- Wall between the greased gear and the motor of a light robot joint; 1,500 a year.
- Datum: front joint face, z toward the motor. The body is 80 mm across.
- The gear's fixed brim, 78 mm, lies at z 2.5 to 4.5, with a 66 × 1 mm O-ring behind it. A 78.02 mm spigot presses on it from the front. Worst torque is 76 N m.
- Motor shaft bearing, 30 × 37 × 4 mm, at z −4 to 0, on the brim's axis. It takes up to 90 N of thrust either way, inside a cup of 42.15 mm bore. A 30 × 37 × 4 mm oil seal stands behind it.
- Motor housing: face at z 8, spigot 68 × 1.4 mm. Windings, 55 mm across, begin at z 7.5.
- On a 74 mm circle: eight M2.5 screws pass (30° and 60° in each quarter), four M2 screws end here (at the quarters), two 2.5 mm dowels at ±45°.
- A torque gauge's plug, 8.6 × 1.4 mm, passes at radius 29.2 mm, 240°. Silicone is then poured round its five wires, and keeps the grease from the motor.

Brim and shaft bearing must share an axis, so one piece carries both. The 78 mm recess and the bearing seat are finished in one chucking. I turn it from 6061, which keeps a wide, thin wall light.

The bearing sits in a nose of 40.5 mm, which clears the 42.15 mm cup. A 1 mm shoulder stops it at z 0. A groove 0.8 mm wide in front takes a spiral ring, so thrust is held both ways. The nose wall is 1.75 mm, and 1.2 mm at the groove. The oil seal goes in from the motor side, behind the same shoulder.

The recess is 4.5 mm deep. Its floor carries the O-ring groove, 0.75 mm deep for a 1 mm cord. The web ends at z 6.5, 1 mm short of the windings. Under the screws it is 3.5 mm thick, enough for the M2 threads and the dowels' seats. A 10 × 4 mm window lets the plug through whole.

CAD program (build123d, mm):

```python
"""Sensor ring. The wall between gear and motor. One bore centres the gear's brim and the spigot that presses on it; its nose carries the motor shaft's bearing inside the gear's cup."""

import math
from build123d import *

GRIP = 0.016  # interference of a thin bearing's outer ring, on the diameter
EDGE = 0.3  # lead-in and broken edge
CLEAR = {2: 2.4, 2.5: 2.9, 3: 3.4}  # clearance holes
BODY_D = 80
RING_AT, RING_T = 9.5, 3.5
BAND_L = 11
SENSOR_L = 8
BAND_AT = RING_AT + RING_T
SENSOR_AT = BAND_AT + BAND_L
SEAM = 0.4  # chamfer at the seams
RING_PCD = 74
DARK_ANGLES = [0, 90, 180, 270]  # M2 threads
BRIGHT_ANGLES = [a + b for a in DARK_ANGLES for b in (30, 60)]
DOWEL_D = 2.5
DOWEL_ANGLES = [-45, 45]
MOUTH_AT = 3.5
CUP_L = 23
BRIM_D = 78
BRIM_T = 2
BRIM_AT = MOUTH_AT + CUP_L
CORD, GROOVE_W, GROOVE_DEPTH, BRIM_ORING = 1, 1.5, 0.75, 66
GROOVE_PCD = BRIM_ORING + CORD
WINDING_L = 5.5
STACK_AT = 37
WINDING_GAP = 1
FRONT_BORE, FRONT_D, FRONT_AT = 30, 37, 20  # 6706
BEARING_W = 4
SHOULDER_T = 1
OIL_SEAL_AT = FRONT_AT + BEARING_W + SHOULDER_T
FRONT_SEAT = FRONT_D - GRIP
SNAP_GROOVE_D = 38.1
SNAP_GROOVE_W = 0.8
NOSE_D, NOSE_AT, HOUSING_PILOT_D = 40.5, 18, 68
SENSOR_FLOOR = BRIM_AT + BRIM_T - SENSOR_AT
SENSOR_WALL = STACK_AT - WINDING_L - WINDING_GAP - SENSOR_AT
FOIL_LEAD_R = 29.2
WINDOW_L = 10
WINDOW_W = 4
WAY_ANGLES = MOTOR_WAY, BRAKE_WAY, SENSOR_WAY = 0, 120, 240
NOSE_Z, SNAP_Z, SEAL_Z = NOSE_AT - SENSOR_AT, FRONT_AT - SENSOR_AT, OIL_SEAL_AT - SENSOR_AT
SENSOR_SECTION = [
    (FRONT_SEAT, NOSE_Z, EDGE), (NOSE_D, NOSE_Z, EDGE), (NOSE_D, SENSOR_FLOOR), (BRIM_D, SENSOR_FLOOR), (BRIM_D, 0, EDGE),
    (BODY_D, 0, SEAM), (BODY_D, SENSOR_L, EDGE), (HOUSING_PILOT_D, SENSOR_L, 0.2), (HOUSING_PILOT_D, SENSOR_WALL),
    (FRONT_D, SENSOR_WALL, 0.5), (FRONT_D, SEAL_Z), (FRONT_D - 2, SEAL_Z), (FRONT_D - 2, SEAL_Z - SHOULDER_T), (FRONT_SEAT, SEAL_Z - SHOULDER_T)]


def outline(corners):
    """The (radius, z) points of a section, with its chamfers."""
    plain = [(c[0] / 2, c[1]) for c in corners]
    points = []
    for k, corner in enumerate(corners):
        here = plain[k]
        if len(corner) == 2:
            points.append(here)
            continue
        for other in (plain[k - 1], plain[(k + 1) % len(plain)]):
            part = corner[2] / math.dist(here, other)
            points.append(tuple(a + (b - a) * part for a, b in zip(here, other)))
    return points


def section(corners):
    with BuildSketch(Plane.XZ) as sketch:
        with BuildLine():
            Polyline(outline(corners), close=True)
        make_face()
    return sketch.sketch


def annulus(bore, d, length, z=0, edge=0):
    """The section of a plain ring."""
    return section([(*corner, edge) if edge else corner for corner in ((bore, z), (d, z), (d, z + length), (bore, z + length))])


def o_ring_groove(pcd, z=0):
    return annulus(pcd - GROOVE_W, pcd + GROOVE_W, GROOVE_DEPTH, z)


def around(pcd, angles, z=0):
    """Places on a pitch circle, each with its x pointing outward."""
    return [Rot(0, 0, a) * Pos(pcd / 2, 0, z) for a in angles]


def holes(d, pcd, angles, z=0):
    with BuildSketch(Plane.XY.offset(z)) as sketch:
        with Locations(around(pcd, angles)):
            Circle(d / 2)
    return sketch.sketch


def window_outline(z=0):
    with BuildSketch(Plane.XY.offset(z)) as sketch:
        with Locations(around(2 * FOIL_LEAD_R, [SENSOR_WAY])):
            SlotOverall(WINDOW_L, WINDOW_W, rotation=90)
    return sketch.sketch


with BuildPart() as part:
    revolve(section(SENSOR_SECTION), Axis.Z)
    revolve(annulus(FRONT_BORE, SNAP_GROOVE_D, SNAP_GROOVE_W, SNAP_Z - SNAP_GROOVE_W), Axis.Z, mode=Mode.SUBTRACT)
    revolve(o_ring_groove(GROOVE_PCD, SENSOR_FLOOR), Axis.Z, mode=Mode.SUBTRACT)
    for d, angles in ((CLEAR[2.5], BRIGHT_ANGLES), (2, DARK_ANGLES), (DOWEL_D, DOWEL_ANGLES)):
        extrude(holes(d, RING_PCD, angles), SENSOR_L, mode=Mode.SUBTRACT)
    extrude(window_outline(), SENSOR_WALL, mode=Mode.SUBTRACT)  # for the gauge's lead

result = part.part
```
